- Carries the controls in a vehicle's front cabinet, about 5 kg in all.
- Datum: the backs of two posts, 592 mm between centres and 30 mm wide. Heights count from the plate's middle.
- Posts: M4 threads on their centre lines at −251.5, 48.5 and 228.5 mm.
- Towards the bay, a lift bracket moves up and down between the posts and reaches 19 mm beyond their backs.
- Towards the front, the cover's inside is 109.5 mm from the backs. The deepest units stand 70 mm high. A terminal box on the cover, 180 mm wide and centred between the posts, comes within 78 mm of the backs from 207 to 257 mm above the middle.
- A lift motor hangs 310 mm above the middle, a battery's handles end 329 mm below it.
- To be mounted: two 440 mm top-hat rails at −190 and −10 mm, a cable duct, a 110 x 135 mm servo drive, 40 mm high, and a 110 x 80 mm circuit board.
- Their screws: M4, 410 mm apart in each rail, 500 mm in the duct and 122 mm across the drive; M3 in the board, at 100 x 70 mm.
- It earths what it carries. The posts are painted; an earth terminal clipped on the lower rail has a lead to the chassis. 100 a year.

Depth decides this one. The mounting face must lie more than 19 mm behind the posts to miss the moving bracket, and less than 39.5 mm to keep 70 mm units off the cover. I put it at 28 mm.

So the plate is a shallow hat in section: a flat face 558 mm wide, stepped back at both sides to feet that lie on the posts. Its rear surface is at 26 mm. Clinch nuts stand out 2 mm more and still clear the bracket by 5 mm. The units end 11.5 mm short of the cover, and the drive 10 mm short of the terminal box. At 600 mm high it fits between motor and battery.

The 2 mm galvanised sheet stays unpainted, so bare metal screwed to it is earthed through the lower rail and its earth terminal. Rails, duct and drive screw into clinch nuts and the board onto pressed standoffs, because nobody can reach behind once the plate is up. The feet have 6 mm holes for M4, which take up the welded posts' tolerance. A button head of 7.6 mm barely covers such a hole, so each of these screws needs a 12 mm washer.

The part in FreeCAD (millimetres):

```python
"""Electrical plate."""

import FreeCAD as App
import Part
from FreeCAD import Vector

SKIN, SHEET = 1.5, 2
Z_PLATE, PLATE_T = 180, 12
Z_BAY = Z_PLATE + PLATE_T
Z_REAR = 1315.5
LID_GAP = 3
Z_HEAD = Z_REAR - SKIN - LID_GAP
RAIL_X = 296
TUBE_W = 30
TUBE_DEPTH = 50
BAR_T = 8
SEAT_CUT = 1
TUBE_BACK = TUBE_DEPTH - SEAT_CUT
Z_FOOT = Z_BAY + BAR_T
UPRIGHT_L = Z_HEAD - BAR_T - Z_FOOT
Z_MID = Z_FOOT + UPRIGHT_L / 2
BAR_X = RAIL_X + TUBE_W / 2
Z_PANEL, PANEL_SCREW_Z = 853, (-150, 150, 330)  # its screws count from the uprights' middle
PANEL_Y = 77
PANEL_H = 600
DIN_X = 25
DIN_Y = (-190, -10)
DIN_SCREW_X, DUCT_X, DUCT_SCREW_Y = (-205, 205), -217, (-250, 250)
LIFT_DRIVE_AT, LIFT_DRIVE_SIZE = (140, 193), (110, 135, 40)
BOARD_AT = (-80, 190)
BOARD_SIZE = (110, 80)
CLEAR = {3: 3.4, 4: 4.5, 5: 5.5, 6: 6.6, 8: 9}
CLINCH = {4: 5.4, 5: 6.4, 6: 8.7}  # holes for self-clinching nuts


def grid(us, vs):
    return [(u, v) for u in us for v in vs]


def pair(size):
    return -size / 2, size / 2


def shifted(points, by):
    return [(u + by[0], v + by[1]) for u, v in points]


def mirrored(half):
    """A whole outline from its right half."""
    return [*half, *((-p[0], *p[1:]) for p in reversed(half))]


def outline(points, y):
    """A face at that y through corners (x, z), or (x, z, radius) where they are rounded."""
    corners = [Vector(p[0], y, p[1]) for p in points]
    bends = []
    for k, p in enumerate(points):
        corner = corners[k]
        radius = p[2] if len(p) == 3 else 0
        back = (corners[k - 1] - corner).normalize()
        ahead = (corners[(k + 1) % len(corners)] - corner).normalize()
        middle = corner + (back + ahead) * (radius * (1 - 0.5 ** 0.5))
        bends.append((radius, corner + back * radius, middle, corner + ahead * radius))
    edges = []
    for k, (radius, start, middle, end) in enumerate(bends):
        edges.append(Part.LineSegment(bends[k - 1][3], start).toShape())
        if radius:
            edges.append(Part.Arc(start, middle, end).toShape())
    return Part.Face(Part.Wire(edges))


def holes(d, depth, level, points):
    return [Part.makeCylinder(d / 2, depth, Vector(x, y, level - depth)) for x, y in points]


def lugs(size):
    """Screw holes in the two end flanges of an electronic unit."""
    return [(-size[0] / 2 - 6, 0), (size[0] / 2 + 6, 0)]


BOARD_HOLES = grid(pair(BOARD_SIZE[0] - 10), pair(BOARD_SIZE[1] - 10))
PLATE_SCREWS = {"rail": shifted(grid(DIN_SCREW_X, DIN_Y), (DIN_X, 0)), "duct": grid([DUCT_X], DUCT_SCREW_Y), "drive": shifted(lugs(LIFT_DRIVE_SIZE), LIFT_DRIVE_AT)}
PLATE_FEET = shifted(grid(pair(2 * RAIL_X), PANEL_SCREW_Z), (0, Z_MID - Z_PANEL))


def make_electrical_plate():
    """About the middle of its face, with y up and +z toward the cover; its feet lie on the backs of the posts, the front uprights, at z = -28."""
    foot, leg = TUBE_BACK - PANEL_Y + SHEET, RAIL_X - TUBE_W / 2 - 2
    inner, outer = SHEET, 2 * SHEET  # bend radii
    near = mirrored([(BAR_X, foot), (leg, foot, inner), (leg, 0, outer)])
    far = mirrored([(BAR_X, foot - SHEET), (leg - SHEET, foot - SHEET, outer), (leg - SHEET, -SHEET, inner)])
    plate = outline(near + far[::-1], -PANEL_H / 2).extrude(Vector(0, PANEL_H, 0))
    cuts = holes(CLEAR[4] + 1.5, SHEET, foot, PLATE_FEET)
    cuts += holes(CLINCH[4], SHEET, 0, sum(PLATE_SCREWS.values(), []))
    cuts += holes(4.2, SHEET, 0, shifted(BOARD_HOLES, BOARD_AT))
    return plate.cut(cuts)


result = make_electrical_plate()
Part.show(result)
```
